We need the pocket that holds the thumb's tip in a powered exercise glove. It closes the underside of a flat backing, 2 mm stretch neoprene, that runs along the back of the thumb. Take the backing's tip, on the thumb's centre line and on its underside, as datum. The backing's edges lie 13.5 mm to one side of that line and 17.5 mm to the other. A separate band round the thumb begins 33 mm back from the datum. The thumb is 23 mm wide and reaches 15 mm below the backing.

The backing bends by 40° across a line 17 mm from the datum, and the pocket has to follow. It bends by another 40° across a line 33.5 mm from the datum, at the band's front edge. The thumb's joint lies 7.5 mm below the backing. The drive pushes the backing toward the tip with 12 N in work and 17 N at most, and pulls it back with up to 10 N. It is worn on bare skin. We make 30,000 a year.

The pocket has to grip a limp thumb and still bend with it, so I make it of 1.5 mm stretch cloth, formed over a thumb-shaped pad. Forming gives a rounded end without a seam on the skin.

Inside it is 20 mm wide and 13 mm deep: straight sides of 3 mm, then a half round of 10 mm radius. At the thumb's own size, 23 mm by 15 mm, it would lie on the skin unstretched and not grip. At this size the thumb stretches it from 37.4 to 43.1 mm round the inside, by 15%. The top is left open, because the backing closes it. The rim lies flat, but the cloth's 1.5 mm cut edge alone would be too little to sew. So it has a brim, turned outward to the backing's edges and overlocked to them: 2 mm on the narrow side and 6 mm on the other, and 2 mm at the tip, where the formed end stands back to make room for it. The brim's corners at the tip are rounded by 12 mm, like the backing's. On the 6 mm side, and round its corner to the tip, a stretch stitch close along the pocket's wall holds the brim too: the overlock grips only its outer 2 mm, and the other 4 mm would lift off the backing and give back at least half of the stretch.

With its brim it is 30 mm long at the rim, which leaves 3 mm to the band. On the belly side that would be too little: the bend at 33.5 mm closes the gap there by 0.70 x (16.5 - 7.5) = 6.3 mm, so pocket and band would run into each other by 3.3 mm. The rear edge is therefore cut at a slant, from 30 mm behind the datum at the rim to 24 mm behind it at the belly, which leaves 2.7 mm between them. The last 11.5 mm before the brim is a quarter ball. When the drive pulls back, this closed end bears on the thumb's tip. The bend at 17 mm falls in the straight part behind it, where the cloth can fold and stretch. Against the forward push the pocket has only friction, so some creep has to be expected and tested.

The model, in CadQuery, which shows the pocket unstretched and without its stitches:

```python
"""Thumb pocket.

The origin lies on the backing's underside, 13 mm behind its tip; +y points to the tip, and +z away from the backing.
"""

import cadquery as cq

POCKET_CLOTH = 1.5
THUMB_POCKET_HALF = 11.5  # unstretched; the thumb stretches the pocket by 15%
THUMB_POCKET_SIDE = 3
POCKET_L = 30  # at the rim, with the brim
BACKING_TIP, BACKING_TIP_R = 13, 12  # y of the backing's tip, and the radius of its corners
BACKING_EDGES = (-13.5, 17.5)
BRIM = 2  # at the tip
REAR_SLANT = 6  # the belly ends so far ahead of the rim, clear of the band when the thumb bends


def finger_section(half, side):
    """The underside of a finger, lying belly up."""
    return (
        cq.Workplane("XZ")
        .moveTo(-half, 0)
        .lineTo(half, 0)
        .lineTo(half, side)
        .threePointArc((0, side + half), (-half, side))
        .close()
    )


def stall(half, side, length):
    """A fingertip: that section along -y, ending in a quarter ball at the origin."""
    tip = (
        cq.Workplane("XZ")
        .moveTo(0, 0)
        .lineTo(half, 0)
        .lineTo(half, side)
        .tangentArcPoint((0, side + half), relative=False)
        .close()
        .revolve(180, (0, 0), (0, 1))
    )
    return finger_section(half, side).extrude(length).union(tip)


def pocket_length(half):
    return POCKET_L - BRIM - half


half = THUMB_POCKET_HALF
side = THUMB_POCKET_SIDE
left, right = BACKING_EDGES
rear = BACKING_TIP - POCKET_L
place = (0, BACKING_TIP - BRIM - half, 0)

# The brim is overlocked to the backing's edges; on its wide side a stretch stitch close along the wall holds it too
brim = (
    cq.Workplane("XY", origin=(left, rear, 0))
    .box(right - left, POCKET_L, POCKET_CLOTH, centered=False)
    .edges("|Z and >Y")
    .fillet(BACKING_TIP_R)
)

# All that lies behind the slanted rear end
behind = (
    cq.Workplane("YZ")
    .polyline(
        [
            (rear - REAR_SLANT, -(side + half)),
            (rear + 2 * REAR_SLANT, 2 * (side + half)),
            (rear - REAR_SLANT, 2 * (side + half)),
        ]
    )
    .close()
    .extrude(POCKET_L, both=True)
)

result = (
    brim
    .union(stall(half, side, pocket_length(half)).translate(place))
    .cut(stall(half - POCKET_CLOTH, side, pocket_length(half)).translate(place))
    .cut(behind)
)
```
